The robot's cables enter through a channel across the rear of its cast foot. The channel has an opening on top, 136 mm front to rear and 680 across, with 20 mm corners. I need a lid that keeps scale and dropped tools off the cables and comes off for service.

Taking the middle of the opening as datum, there are four M6 threads, 12 deep: at 74 mm to the front and 76 to the rear, each 358 to either side. The flat land round the opening ends 92 mm to the front, 99 to the rear and 383 to the sides. Someone may lean a hand on it, say 200 N. It doesn't have to be watertight, but the air carries oil mist. 600 a year.

A flat lid is enough, since nothing has to be sealed against pressure. It is laser-cut from 2 mm S235 and zinc-plated against the damp and oil; there is no bend and no tool to pay for.

The plate measures 182 x 744 mm. It overlaps the opening by 22 mm in front, 24 behind and 32 at each end, and stays on the flat land. Four 6.6 mm holes take the M6 screws, and the corners are rounded to 6 mm.

Thickness follows from the hand: over the 136 mm span, 200 N in the middle bends it by 0.017 x 200 x 136²/154,000 = 0.4 mm.

The part in FreeCAD (millimetres):

```python
"""Channel cover. x runs to the rear, y across; the middle of the opening is at x = 536, y = 0, and the underside at z = 0."""

import FreeCAD as App
import Part
from FreeCAD import Vector


def grid(us, vs):
    return [(u, v) for u in us for v in vs]


CLEAR = {3: 3.4, 4: 4.5, 5: 5.5, 6: 6.6, 8: 9, 10: 11, 12: 13.5, 16: 17.5, 24: 30}
CHANNEL_COVER = (446, -372, 628, 372)
CHANNEL_SCREWS = grid((462, 612), (-358, 358))


def oblong(box, radius, t):
    u0, v0, u1, v1 = box
    plate = Part.makeBox(u1 - u0, v1 - v0, t, Vector(u0, v0, 0))
    corners = [e for e in plate.Edges if e.BoundBox.ZLength > t / 2]
    return plate.makeFillet(radius, corners)


def pierced(shape, d, points, t):
    holes = [Part.makeCylinder(d / 2, t + 2, Vector(u, v, -1)) for u, v in points]
    return shape.cut(holes)


t = 2
sheet = pierced(oblong(CHANNEL_COVER, 6, t), CLEAR[6], CHANNEL_SCREWS, t)

result = sheet
Part.show(result)
```
